A 200 W servo turns a robot's forearm through a pair of spur gears. This is the gear on the motor, 300 a year.

All lengths count from the motor's flange. The shaft is Ø14 and 30 mm long, with a 5 × 5 × 14 key centred at 22 mm. A seal plate surrounds the shaft up to 13 mm. Motor and gear are pushed together through a 32 mm bore, which ends at 37 mm. The mating wheel has 47 teeth of module 1, 20° pressure angle; it is 10 mm wide, from 25.5 to 35.5 mm, and its axis is 37 mm away.

The motor gives 0.64 N m, about three times that in peaks, reversing constantly at up to 6,000 rpm. The gears run in grease. A fitter must be able to take the gear off the shaft.

The wheel and the centre distance call for 2×37 − 47 = 27 teeth. Their tips are 29 mm across and pass the 32 mm bore with 1.5 mm all round.

The teeth run from 25 to 35 mm, in line with the wheel. The shaft ends at 30 mm, so I add a hub back to 14 mm, 1 mm clear of the seal plate, for a long grip. The hub is 24 mm across, just under the 24.5 mm tooth root, so the hob can run out over it.

A key carries the reversing torque. Its groove reaches 9.3 mm from the axis and leaves about 2.6 mm of steel under the teeth. An M3 set screw through the hub, a quarter turn from the key, only keeps the gear from sliding, and loosening it frees the gear.

The material is 42CrMo4 with hardened teeth for wear. The bore is ground to H7 after hardening, and each tooth is thinned 0.08 mm.

The part in CadQuery (millimetres):

```python
"""Roll pinion."""

import math
import cadquery as cq

LEAD_IN = 0.5


def polar(r, angle):
    return r * math.cos(math.radians(angle)), r * math.sin(math.radians(angle))


SHAFT_D = 14
MODULE = 1
PINION_TEETH = 27
BACKLASH = 0.08
ROLL_PLATE_T = 7
ROLL_PLATE_END = ROLL_PLATE_T + 6
START, SHOULDER, END = ROLL_PLATE_END + 1, 25, 35
HUB_R, TIP_R, BORE_R = 24 / 2, MODULE * (PINION_TEETH + 2) / 2, SHAFT_D / 2
PINION_TAP_D, PINION_TAP_DEPTH, PINION_TAP_Z = 3, 5, 19.5
PINION_KEY, PINION_KEYWAY = (5, 14), SHAFT_D / 2 + 2.3  # DIN 6885: the key's width and length, and the hub's groove from the axis


def flank(teeth, module, steps):
    """(radius, half the tooth's angle in degrees) from root to tip of a 20 degree involute."""
    pitch = module * teeth / 2
    base, root = pitch * math.cos(math.radians(20)), pitch - 1.25 * module
    unrolled = lambda r: math.tan(a := math.acos(min(base / r, 1))) - a
    radii = [root + 2.25 * module * k / steps for k in range(steps + 1)]
    return [(r, math.degrees((math.pi * module / 2 - BACKLASH) / (2 * pitch) + unrolled(pitch) - unrolled(r))) for r in radii]


def tooth_gap(teeth, start, end):
    side = [polar(r, 180 / teeth - a) for r, a in flank(teeth, MODULE, 4)]
    other = [(x, -y) for x, y in reversed(side)]
    x, y = side[-1]
    return (
        cq.Workplane("XY", origin=(0, 0, start))
        .moveTo(*side[0])
        .spline(side[1:], includeCurrent=True)
        .lineTo(x + 1, y)
        .lineTo(x + 1, -y)
        .lineTo(x, -y)
        .spline(other[1:], includeCurrent=True)
        .close()
        .extrude(end - start)
    )


pinion = (
    cq.Workplane("XZ")
    .polyline([
        (HUB_R - LEAD_IN, START),
        (HUB_R, START + LEAD_IN),
        (HUB_R, SHOULDER),
        (TIP_R - LEAD_IN, SHOULDER),
        (TIP_R, SHOULDER + LEAD_IN),
        (TIP_R, END - LEAD_IN),
        (TIP_R - LEAD_IN, END),
        (BORE_R + LEAD_IN, END),
        (BORE_R, END - LEAD_IN),
        (BORE_R, START + LEAD_IN),
        (BORE_R + LEAD_IN, START),
    ])
    .close()
    .revolve(360, (0, 0, 0), (0, 1, 0))
)

gap = tooth_gap(PINION_TEETH, SHOULDER, END)
for k in range(PINION_TEETH):
    pinion = pinion.cut(gap.rotate((0, 0, 0), (0, 0, 1), 360 * (k + 0.5) / PINION_TEETH))

keyway = cq.Workplane("XY", origin=(0, 0, START)).box(
    PINION_KEYWAY, PINION_KEY[0], END - START, centered=(False, True, False)
)
tap = (
    cq.Workplane("XZ", origin=(0, HUB_R, PINION_TAP_Z))
    .circle(PINION_TAP_D / 2)
    .extrude(PINION_TAP_DEPTH)
)

result = pinion.cut(keyway).cut(tap)
```
